Design the lower of two crossing levers in hand hedge shears, 20,000 a year, for wet outdoor use. Measure from the pivot: x sideways, y forward, lengths behind it along the lever. A 3 mm blade lies on the sliding plane; its 8 mm ground flats bear at x -16.78, y 4 and x 3.98, y -22, and M4 x 6 screws hold it at (-14.7, 34) and (-9, -13.5). A 9.94 mm pivot shoulder passes through without guiding the lever. A 20 mm washer slides on the outer face, 8.5 mm from the sliding plane.

A rubber stop with a 7.9 mm socket, 10.5 deep, sits at x 17.5, y -102, facing the centreline. A plastic grip is moulded round the rear, centred near x 58, with an 8.6 x 21 mm hanging slot at (55.2, -330). The palm pushes 200 N, 265 mm from the pivot and at least 30 mm beyond the sliding plane, on the twin lever's side. The twin lever stops the swing at 85 degrees.

The lever must be light and still take 53 N·m, so it is drop forged in 6061-T6, then milled and anodised. The seat's walls stand 2.5 mm high against the blade's flats: 53 N·m over 26 mm is 2.0 kN, or 102 MPa on each. The 10.5 mm hole clears the shoulder, leaving location to the blade.

Behind the head the section steps up to 17 mm. A 10 degree bend starting 54 mm behind the pivot lifts the palm 35 mm. Pockets in both faces save weight. The step's inner corner is milled back 5 degrees so that the rubber meets first, and a flat milled on the head's lip is the opening stop.

The stop's peg is 8.5 mm with a 9.7 mm barb, which bites into the socket. The tang is waisted to lock the grip. At its neck, about 12 mm wide, 20 N·m gives roughly 105 MPa against a yield of 240. It ends in an eye round the hanging slot.

The part in CadQuery (millimetres):

```python
"""Arm, drawn upside down: the pivot is at the origin, the blade points to +y, the sliding plane is z = 0 and the outer face looks to +z, which is down in the shears."""

import math
import cadquery as cq

FULL_OPEN = 85
BLADE_T = 3
BLADE_LENGTH = 221
SCREWS = [(-14.7, 34), (-9, -13.5)]
FRONT_FLAT, REAR_FLAT, HEEL_END = -16.8, 4, -27.8  # x of the seat's walls, whose distance holds +-0.02; y
SEAT = [(-25.5, 33.8, 0), (-17.8, 26.3, 4.5), (FRONT_FLAT, 9, 20), (FRONT_FLAT, -16.5, 6.5),
        (-7.9, HEEL_END - 0.5, 6.5), (REAR_FLAT, HEEL_END - 0.5, 2.5), (REAR_FLAT, -10, 4.5), (30, 2.5, 0)]
CRANK, CRANK_Y, CRANK_L = 10, -54, 14  # lifts the knuckles off the hedge: degrees, start and length of the bend
CRANK_R = CRANK_L / math.radians(CRANK)
INWARD = -1
ARM_Z = 8.5  # half the thickness
ARM_SIDE = [(60, 0), (60, ARM_Z), (-25, ARM_Z, 400), (-195, 4.5, 400), (-306, 4.5, 100), (-370, 1.5), (-370, 0)]  # y, z, radius
DRAFT, ARM_EDGE_R = 8, 1.5
BOSS_X, BOSS_Y, BOSS_W = 17.5, -102, 18
TANG = [(44.5, -160, 10), (50.3, -206, 80), (49.3, -233, 40), (52, -256, 60), (46, -295, 30), (45.2, -330, 60), (50.5, -355, 6),
        (62.5, -355, 6), (66.5, -320, 100), (67.5, -255, 300), (60.5, -185, 300), (54.3, -146, 10)]  # waisted, to lock the grip on
ARM = [(54.8, -134, 5), (44.5, -84, 400), (16.5, 7, 80), (-20.7, 48, 3.5), (-20.7, 10, 150), (-22.7, -13, 10),
       (5, -49, 150), (22, -85, 8), (BOSS_X, BOSS_Y + BOSS_W / 2, 3), (BOSS_X, BOSS_Y - BOSS_W / 2, 3),
       (30.5, -113, 11), (38.8, -148.5, 5), *TANG]
POCKET_DRAFT, POCKET_BLEND = 35, 1
POCKETS = [  # corner centres, radius at the floor, height of the floor, radius of the window
    ([(20.5, -40), (15.3, -47.5), (26.2, -71.5)], 2.2, 3, 0),
    ([(33.2, -88.5), (30, -101), (36, -102.5)], 4.1, 1.5, 2.8),
    ([(42.3, -121), (44, -131)], 3.2, 1.5, 2.3)]
EYE_W, EYE_L, EYE_R = 13.5, 27, 6  # in the tang, round the hanging slot
STEP = [(21.5, -17), (1.5, -44.5)]  # foot of the step in the inner face
STEP_WALL, STEP_RUN, STEP_R = 2.5, 5.5, 10
EASE, EASE_L = 5, 17  # the step's inner corner is milled back, by degrees over a length, so that only the bumpers end a hard stroke
STOP_X, STOP_Y, STOP_R = 20.35, (17, 28), 6  # milled flat on the lip, which meets a flat on the other arm's step
HEAD_RELIEF, MILL_STOCK = 0.5, 1  # the heads clear each other
SLOT_AT = (55.2, -330)
PINS = [(58.3, -212), (62, -258), (62, -305)]  # the grip's mould holds the tang here, in dimples; a soft pad, moulded onto the grip afterwards, fills the holes left in it
PIN_W, PIN_L, PIN_H, PIN_TIP_Z, PIN_DRAFT = 1.5, 4, 8, 3.7, 10
PEG_D, BARB_D, PEG_NECK, PEG_L = 8.5, 9.7, 2.5, 10.5
ARM_HOLE_D = 10.5
SCREW_D = 4
THREAD_CHAMFER = 0.2
STEP_LINE = cq.Vector(*STEP[0]) - cq.Vector(*STEP[1])
STEP_WAY = STEP_LINE.normalized()
ACROSS_STEP = cq.Plane(cq.Vector(*STEP[0]), xDir=cq.Vector(STEP_WAY.y, -STEP_WAY.x, 0), normal=STEP_WAY)  # x toward the grip, y out of the inner face
ACROSS_EASE = cq.Plane(ACROSS_STEP.location * cq.Location((0, 0, EASE_L - STEP_LINE.Length), (0, 1, 0), -EASE))
ACROSS_STOP = cq.Plane(cq.Location((0, 0, 0), (0, 0, 1), -FULL_OPEN) * cq.Location((STOP_X, 0, 0), (1, 0, 0), -90))


def outline(corners, plane="XY"):
    """A face through corners (x, y) or (x, y, radius)."""
    face = cq.Face.makeFromWires(cq.Wire.makePolygon([cq.Vector(*c[:2]) for c in corners], close=True))
    for x, y, *radius in corners:
        if any(radius):
            corner = min(face.Vertices(), key=lambda v: (v.Center() - cq.Vector(x, y)).Length)
            face = face.fillet2D(radius[0], [corner])
    sketch = cq.Workplane(plane)
    return sketch.newObject([face.moved(sketch.plane.location)])


def rounded(centres, radius, z=0):
    """The slot or round-cornered triangle about two or three centres."""
    sketch = cq.Workplane("XY", origin=(0, 0, z))
    if len(centres) == 2:
        (x0, y0), (x1, y1) = centres
        angle = math.degrees(math.atan2(y1 - y0, x1 - x0))
        return (sketch.center((x0 + x1) / 2, (y0 + y1) / 2)
                .slot2D(math.dist(*centres) + 2 * radius, 2 * radius, angle))
    return sketch.polyline(centres).close().offset2D(radius)


def drafted(sketch, height, angle):
    """The sketch extruded up or down and closing in by the angle, with 1 mm of straight stock behind it."""
    back = -math.copysign(1, height)
    body = sketch.extrude(height - back, clean=False).translate((0, 0, back))
    end = body.faces(">Z" if height > 0 else "<Z").edges()
    return end.chamfer(abs(height), abs(height) * math.tan(math.radians(angle)))


def beyond(y):
    """All that lies on the grip's side of y."""
    return cq.Workplane("XZ", origin=(0, y, 0)).rect(1000, 1000).extrude(1000)


def cranked(share=1):
    """Where the crank takes what lies that share of the way through its bend, or behind it."""
    z = INWARD * CRANK_R
    return (cq.Location((0, CRANK_Y, z))
            * cq.Location((0, 0, 0), (1, 0, 0), -INWARD * share * CRANK)
            * cq.Location((0, share * CRANK_L - CRANK_Y, -z)))


# The shape that both arms share, before the crank, with stock on the inner face of the head
form = drafted(outline(ARM), ARM_Z + 1, DRAFT).intersect(outline(ARM_SIDE, "YZ").extrude(100, both=True))
top = [e for face in form.faces().vals() if face.normalAt().z > 0.9 for e in face.Edges()]
rim = [e for e in top if sum(e.isSame(other) for other in top) == 1]
form = form.newObject(rim).fillet(ARM_EDGE_R)

for centres, radius, floor, window in POCKETS:
    flare = ARM_Z * math.tan(math.radians(POCKET_DRAFT))
    pocket = drafted(rounded(centres, radius + flare, floor + ARM_Z), -ARM_Z, POCKET_DRAFT)
    form = form.cut(pocket)
    # rim and floor of the pocket
    edges = [e for e in form.edges().vals()
             if e.BoundingBox().zlen < 2 and e.distance(pocket.val()) < 1e-4]
    form = form.newObject(edges).fillet(POCKET_BLEND)
    if window:
        form = form.cut(drafted(rounded(centres, window, floor), -floor, DRAFT))

eye = (cq.Workplane("XY", origin=(*SLOT_AT, ARM_Z))
       .placeSketch(cq.Sketch().rect(EYE_W, EYE_L).vertices().fillet(EYE_R)))
form = form.cut(drafted(eye, -ARM_Z, DRAFT))

pin_reach = (PIN_L - PIN_W) / 2
pin_r = PIN_W / 2 + PIN_H * math.tan(math.radians(PIN_DRAFT))
for x, y in PINS:
    pin = rounded([(x, y - pin_reach), (x, y + pin_reach)], pin_r, PIN_TIP_Z + PIN_H)
    form = form.cut(drafted(pin, -PIN_H, PIN_DRAFT))

form = form.union(form.mirror("XY"))

step = (
    cq.Workplane(ACROSS_STEP)
    .moveTo(0, STEP_WALL)
    .radiusArc((STEP_RUN, ARM_Z + 0.2), STEP_R)
    .lineTo(-100, ARM_Z + 0.2)
    .lineTo(-100, MILL_STOCK - HEAD_RELIEF)
    .lineTo(-2, MILL_STOCK - HEAD_RELIEF)
    .close()
    .extrude(100, both=True)
)
form = form.cut(step)

# Half the section of the barbed peg: radius, height
neck, barb = PEG_D / 2, BARB_D / 2
peg_profile = [(0, -2), (neck, -2), (neck, PEG_NECK), (barb, PEG_NECK + 0.5), (barb, PEG_NECK + 1.5),
               (neck - 0.5, PEG_L - 0.5, 1), (0, PEG_L)]
peg_plane = cq.Plane((BOSS_X, BOSS_Y, 0), xDir=(0, 1, 0), normal=(0, 0, 1))
form = form.union(outline(peg_profile, peg_plane).revolve(360, (0, 0, 0), (0, 1, 0)))

# An arm as trimmed: the head, the bend and the handle
sections = [
    form.intersect(beyond(CRANK_Y - share * CRANK_L)).faces(">Y").val().moved(cranked(share)).outerWire()
    for share in (0, 0.5, 1)
]
handle = form.intersect(beyond(CRANK_Y - CRANK_L)).val().moved(cranked())
arm = (
    form.cut(beyond(CRANK_Y))
    .union(cq.Solid.makeLoft(sections))
    .union(cq.Workplane(obj=handle))
)

# Milling
for plane in (ACROSS_STEP, ACROSS_EASE, ACROSS_STOP):
    arm = arm.cut(
        cq.Workplane(plane)
        .center(-50, ARM_Z / 2 - HEAD_RELIEF)
        .rect(100, ARM_Z)
        .extrude(100, both=True)
    )

# All that lies on the blade's side of the seat's wall
seat = outline([*SEAT, (SEAT[-1][0], BLADE_LENGTH), (SEAT[0][0], BLADE_LENGTH)])
stop = rounded([(-STOP_X - STOP_R, y) for y in STOP_Y], STOP_R)
arm = arm.cut(seat.extrude(BLADE_T)).cut(stop.extrude(BLADE_T))

result = (
    arm.copyWorkplane(cq.Workplane("XY", origin=(0, 0, ARM_Z)))
    .pushPoints(SCREWS)
    .cskHole(SCREW_D, SCREW_D + 2 * THREAD_CHAMFER, 90)  # M4
    .pushPoints([(0, 0)])
    .hole(ARM_HOLE_D)
)
```
